A grease-filled case with three gears drives the right track of a robot. Its outer cover also carries the track's axle. Datum: axle centre on the case's face, u toward the motor, v across, in mm.

- The case's face is an oval of 60 radius round the line from u 0 to 192, tapped M10 at (48, ±46) and (144, ±51).
- An O-ring in that face passes inside the tapped holes. Within it, a 20 pin at (96, 0) stands out 6.5, and 8 mm dowels at (144, ±34) stand out 6.
- A bearing boss, 74 across, is welded in at (0, 0). It brings up to 7.1 kN sideways, when the motor gives its peak torque.
- Two posts with 16 spigots are welded in at (190, 16) and (106, -80). They hold an outer strut, loaded with 1.9 kN about 120 from the case's face.
- A ring of 77 radius turns about the axle, 12.5 from the case's face.
- Mud and water outside. 120 a year.

Boss and posts are welded in and carry the axle's load, so the cover is weldable S355, laser cut from 10 mm plate. That thickness leaves 2.5 mm to the turning ring.

The outline follows the case's oval. A lobe with a 24 mm end runs out to the post at (106, -80), which lies outside the case.

The screws at u 48 are 66 mm from the axle, under the ring, so their holes are countersunk and the heads lie flush. The two at u 144 are clear of it and have plain 11 mm holes.

Pin and dowels end inside the O-ring, where a through hole would leak grease. The holes for the boss and for the post at (190, 16) do go through there, so these two are welded tight all round. The holes for pin and dowels are blind, 7 mm deep with 3 mm of plate left. They are milled after welding, because the heat would move them. It also warps the plate, so the face on the O-ring is skimmed flat first; a 0.3 mm cut leaves 2.7 mm behind the holes. The dowel holes are 8.03 mm and the pin's is 20.05 mm, so the cover slips on by hand.

The model, in build123d:

```python
"""Gear cover right."""

import math
from build123d import *

def polar(r, angle):
    return r * math.cos(math.radians(angle)), r * math.sin(math.radians(angle))


CLEAR = {3: 3.4, 4: 4.5, 5: 5.5, 6: 6.6, 8: 9, 10: 11, 12: 13.5, 16: 17.5}
DOWEL_SLIP = 8.03
BAND = 12
TREAD = 12.5
DRUM_D = 154
AXLE = (152, TREAD + BAND + DRUM_D / 2)
SPUR_MODULE = 3
SPUR_TEETH = 32
CASE_ANGLE = 37
SPUR_C = SPUR_MODULE * SPUR_TEETH
CASE_R = 60
CASE_ROOM = 52.5
CASE_COVER_T = 10
CASE_BOSS = (74, 110)
CASE_WAISTS = [(SPUR_C / 2, 46, 10), (1.5 * SPUR_C, 51, 30)]  # along the case, across to its screws, and the radius on which the O-ring passes inside them
CASE_SCREWS, CASE_DOWELS = [(u, s * v) for u, v, _ in CASE_WAISTS for s in (-1, 1)], [(1.5 * SPUR_C, s * 34) for s in (-1, 1)]
IDLER_SLIP = 20.05
COVER_BLIND = 7
COUNTERSINK = 22.4
STRUT_TOP = (294, 228)
STAY = (285, AXLE[1])
UP = (Align.CENTER, Align.CENTER, Align.MIN)


def belt_outline(*wheels):
    """The face inside a taut band round wheels (x, y, radius), which are given anticlockwise."""
    runs = []
    for (x0, y0, r0), (x1, y1, r1) in zip(wheels, wheels[1:] + wheels[:1]):
        way = math.degrees(math.atan2(y1 - y0, x1 - x0) - math.acos((r0 - r1) / math.hypot(x1 - x0, y1 - y0)))
        runs.append((way, Vector(x0, y0) + polar(r0, way), Vector(x1, y1) + polar(r1, way)))
    edges = []
    for (x, y, r), (before, _, arrive), (way, leave, end) in zip(wheels, runs[-1:] + runs[:-1], runs):
        edges += [Edge.make_three_point_arc(arrive, Vector(x, y) + polar(r, before + (way - before) % 360 / 2), leave), Edge.make_line(leave, end)]
    return Face(Wire(edges))


SPIGOT_D = 16  # the posts are located in the cover by it


def case_oval(r):
    """The face within r of the line from the axle to the motor."""
    return belt_outline((0, 0, r), (2 * SPUR_C, 0, r))


COVER_POSTS = [tuple((Vector(spot) - Vector(AXLE)).rotate(Axis.Z, -CASE_ANGLE))[:2] for spot in (STRUT_TOP, STAY)]

with BuildPart() as part:
    with BuildSketch():
        add(case_oval(CASE_R))
        add(belt_outline((SPUR_C, 0, CASE_ROOM), (*COVER_POSTS[1], 24)))
        Circle(CASE_BOSS[0] / 2 + 0.15, mode=Mode.SUBTRACT)
        with Locations(COVER_POSTS):
            Circle(SPIGOT_D / 2 + 0.15, mode=Mode.SUBTRACT)
        with Locations(CASE_SCREWS):
            Circle(CLEAR[10] / 2, mode=Mode.SUBTRACT)
    extrude(amount=CASE_COVER_T)
    for spots, d in (([(SPUR_C, 0)], IDLER_SLIP), (CASE_DOWELS, DOWEL_SLIP)):  # pin and dowels end inside the O-ring, so their holes are blind
        with Locations(spots):
            Cylinder(d / 2, COVER_BLIND, align=UP, mode=Mode.SUBTRACT)
    with Locations([(x, y, CASE_COVER_T) for x, y in CASE_SCREWS[:2]]):
        CounterSinkHole(CLEAR[10] / 2, COUNTERSINK / 2, counter_sink_angle=90)  # under the support ring

result = part.part
```
